- Left cheek of a drone's nose: it holds the pilot's camera and props up the deck.
- Datum: floor plate's top on the centre line, below the camera's pivot; x left, y aft, z up, in mm.
- M3 screws at x 14.25: from the floor at y -2, entering 5; from the deck, whose underside is at z 30.5, at y 3, entering 4.2.
- The camera's side is at x 9.5, its pivot at z 15.5. An M2 x 8 screw, head 1.3 high, needs at least 2 of thread in it.
- A foam pad between camera and cheek works at 2 thick.
- The camera tilts 0 to 40 degrees. An M2 pin in its side, 7.7 from the pivot and reaching x 13, swings 2.63 fore and aft below it; the cheek must stop it at both ends.
- It must stand knocks in a crash. 3,000 a year.

The foam sets the inner face at x 11.5. The M3 threads set the thickness: 5.5 mm leaves 1.25 mm of metal on each side of them. The part is milled from 7075-T6 and anodised, since it takes the knocks.

Through the full thickness an M2 x 8 screw would reach only 0.5 mm into the camera. A recess 2 mm deep in the outer face brings that to 2.5 mm and hides the head.

Below the pivot is a window 7.3 mm long and 4 mm high. The pin swings 2.63 mm each way and is 1 mm in radius, so it meets the window's ends at 0 and 40 degrees with 0.02 mm to spare. The lower M3 thread runs out into this window, so it can be tapped right through.

The outline is broad round the camera and narrows to a foot and a head at the two screws. The outer edges are bevelled by up to 1.2 mm.

The part in build123d (millimetres):

```python
"""Camera plate left. The brief's datum lies at (0, -93, 5.5) here; the axes point the same ways."""

import functools
import math
from build123d import *

PLATE_T = 3
ARM_T = 7.5
STANDOFF_L = 20
Z_BOTTOM = 2.5
Z_ARM = Z_BOTTOM + PLATE_T
Z_MIDDLE = Z_ARM + ARM_T
Z_DECK = Z_MIDDLE + PLATE_T
Z_TOP = Z_DECK + STANDOFF_L
M3 = 3
M3_CORE = 2.5
M2 = 2
M2_CLEAR = 2.2
NOSE_X, NOSE_TOP_Y, NOSE_FOOT_Y = 14.25, -90, -95
CAMERA_Y = -93
CAMERA_Z = 21
CAMERA_MOST = 40
CHEEK_T = 5.5
RECESS_DEPTH = 2
CHEEK_IN = NOSE_X - CHEEK_T / 2
CHEEK = [(-99.5, Z_ARM, 0.5), (-83.5, Z_ARM, 0.5), (-83.5, 17, 6), (-82, 20, 4), (-82, 31, 2), (-86, 33, 2), (-86, Z_TOP, 0.5), (-93.7, Z_TOP, 0.5), (-93.7, 33.5, 2),
         (-97, 32, 4), (-103, 25.5, 5), (-103, 20, 5), (-99.5, 14.5, 5)]
CHEEK_BEVEL, BEVEL_LINE = 1.2, [(-102.5, 2, 2), (-82, 2, 2), (-82, 40, 2), (-97.5, 40, 2), (-97.5, 31.5, 2), (-103, 25.5, 5), (-103, 20, 5), (-101, 16.9, 2)]
RECESS = [(-97.3, 11.5, 1.4), (-88, 11.5, 1.4), (-86.5, 18, 3), (-88, 28.5, 1.4), (-95, 28.5, 2), (-100.3, 22.5, 2)]
STOP_R = 7.7
STOP_SWING = STOP_R * math.sin(math.radians(CAMERA_MOST / 2))
CHEEK_WINDOW = [(CAMERA_Y + way * (STOP_SWING + M2 / 2 + 0.02), z, 1.4) for way, z in ((-1, 11.5), (1, 11.5), (1, 15.5), (-1, 15.5))]
CHEEK_TAP, CHEEK_DRILL = 5, 5.9


def outline(corners, plane=Plane.XY):
    """A face bounded by straight lines through corners (x, y) or (x, y, radius)."""
    points = [Vector(c[0], c[1]) for c in corners]
    runs = []
    for k, corner in enumerate(corners):
        here, radius = points[k], corner[2] if len(corner) > 2 else 0
        back, on = (points[k - 1] - here).normalized(), (points[(k + 1) % len(points)] - here).normalized()
        half = math.radians(back.get_angle(on)) / 2
        if radius:
            tangent = radius / math.tan(half)
            runs.append([here + back * tangent, here + (back + on).normalized() * (radius / math.sin(half) - radius), here + on * tangent])
        else:
            runs.append([here])
    with BuildSketch() as sketch:
        with BuildLine():
            for run, following in zip(runs, runs[1:] + runs[:1]):
                if len(run) == 3:
                    ThreePointArc(*run)
                Line(run[-1], following[0])
        make_face()
    face = sketch.face()
    return plane * (face if face.normal_at().Z > 0 else -face)


def side(x):
    """The plane of a side view at x: y to the right, z up."""
    return Plane.YZ.offset(x)


@functools.cache
def make_camera_plate_left():
    with BuildPart() as bevelled:
        with BuildSketch(side(CHEEK_IN - 1)):
            add(outline(BEVEL_LINE))
            offset(amount=0.2)
        extrude(amount=CHEEK_T + 1)
        chamfer(bevelled.edges().group_by(Axis.X)[-1], CHEEK_BEVEL + 0.2)
    with BuildPart() as plate:
        extrude(outline(CHEEK, side(CHEEK_IN)), CHEEK_T)
        add(bevelled.part, mode=Mode.INTERSECT)
        extrude(outline(RECESS, side(CHEEK_IN + CHEEK_T)), -RECESS_DEPTH, mode=Mode.SUBTRACT)
        extrude(outline(CHEEK_WINDOW, side(CHEEK_IN)), CHEEK_T, mode=Mode.SUBTRACT)
        with Locations(Location((NOSE_X, CAMERA_Y, CAMERA_Z), (0, 90, 0))):
            Hole(M2_CLEAR / 2)
        with Locations((NOSE_X, NOSE_TOP_Y, Z_TOP)):
            Hole(M3 / 2, CHEEK_TAP)
            Hole(M3_CORE / 2, CHEEK_DRILL)
        with Locations((NOSE_X, NOSE_FOOT_Y, Z_ARM)):
            Hole(M3 / 2, CHEEK_WINDOW[0][1] + 1 - Z_ARM)
    return plate.part


result = make_camera_plate_left()
```
